Something has to close the gap between the kiosk's top rear rail and its roof, and hold the roof down there.

Datum: middle of the rail's top face, z up. The rail is 40 mm deep and ends at x = ±448.5. There the corner posts, upright 40 mm square tubes of 2 mm wall with open tops, go on level with it to x = ±488.5. The roof sheet's flat underside is at z = 60. Two M4 screws come down through it at x = ±300, over the rail's centre line, and are undone for service. The side skins' inner faces stand at x = ±488.5. They curve inward with a 58.5 mm radius to a top at z = 62, and the part should follow them closely enough to keep dust out.

The sign stands on the roof's overhanging front, so the rear screws may be pulled up as well as pressed down: allow 100 N either way. Indoors, dry. 200 a year.

This is a low wall with a ledge on top, so I fold it from one piece of 2 mm DC01 and weld its foot to the rail.

The wall is 977 mm wide at the foot, and its upper corners follow the skins' 58.5 mm radius. The ledge is folded over at z = 60 with a 2 mm inside radius and is 26 mm deep. It stops at x = ±400, because the corners begin to round at 430 and a straight fold can't follow them. Beyond the ledge the wall ends at z = 56, a little under the roof. The bare wall would let dust in through a gap at each end, 56 mm long and up to 6 mm high, under roof and skin. So I close each gap with a piece of soft foam, 10 mm thick and 60 mm long, from the ledge's end outward. It's stuck to the wall's inner face from z = 46 up, once the wall is welded and painted, and cut 2 mm higher than roof and skin, which press it down.

Dust would also pass under the foot, through a 2 mm slot of each post's open top behind the wall. I ask the posts' designer to close each top with a 2 mm plate, 35.5 mm square with its corners rounded to 3 mm to clear the tube's inside corners, welded in flush and ground flat before the wall goes on. The wall's straight foot then stands on rail and plates alike.

Two 5.4 mm holes in the ledge take M4 clinch nuts, 16 mm from the wall's outer face. 50 N at each on that lever is 800 N mm. If 50 mm of the fold carries it, the stress is 800 / (50 × 2² / 6) = 24 MPa.

CAD program (CadQuery, mm):

```python
"""Rear gable, drawn at its height in the cabinet: the rail's top face is at z = 1781.
y runs forward from the wall's outer face, and the rail's centre line is at y = 16.
Soft foam on the wall's inner face closes the gaps beyond the ledge; it isn't drawn."""

import cadquery as cq

SIDE = 490
SKIN = 1.5
INNER = SIDE - SKIN
WALL = 2
ROOF_Z = 1846
ROOF_EDGE = 60
SHELL = 3
CEILING_Z = ROOF_Z - SHELL - WALL
RETURN_X = 400  # the side skins wrap round to here
POST_TOP = 1781
M4_CLINCH = 5.4  # self-clinching nut: hole
GABLE_SCREW_X = (-300, 300)


def gable(bottom, half_width):
    """A 2 mm cross wall whose top follows the roof and is folded forward to carry it."""
    radius, top = ROOF_EDGE - SKIN, CEILING_Z - 2 * WALL
    base = cq.Workplane("XY", origin=(0, 0, bottom))
    face = (
        base.box(2 * half_width, WALL, ROOF_Z - SHELL - bottom, centered=(True, False, False))
        .edges("|Y and >Z")
        .fillet(radius)
        .intersect(base.box(2 * SIDE, WALL, top - bottom, centered=(True, False, False)))
    )
    fold = (
        cq.Workplane("YZ")
        .moveTo(26, CEILING_Z)
        .lineTo(2 * WALL, CEILING_Z)
        .tangentArcPoint((-2 * WALL, -2 * WALL))
        .lineTo(0, top - WALL)
        .lineTo(WALL, top - WALL)
        .lineTo(WALL, top)
        .tangentArcPoint((WALL, WALL))
        .lineTo(26, CEILING_Z - WALL)
        .close()
        .extrude(RETURN_X, both=True)
    )
    holes = (
        cq.Workplane("XY", origin=(0, 0, CEILING_Z))
        .pushPoints([(x, 16) for x in GABLE_SCREW_X])
        .circle(M4_CLINCH / 2)
        .extrude(-WALL)
    )
    return face.union(fold).cut(holes)


result = gable(POST_TOP, INNER)
```
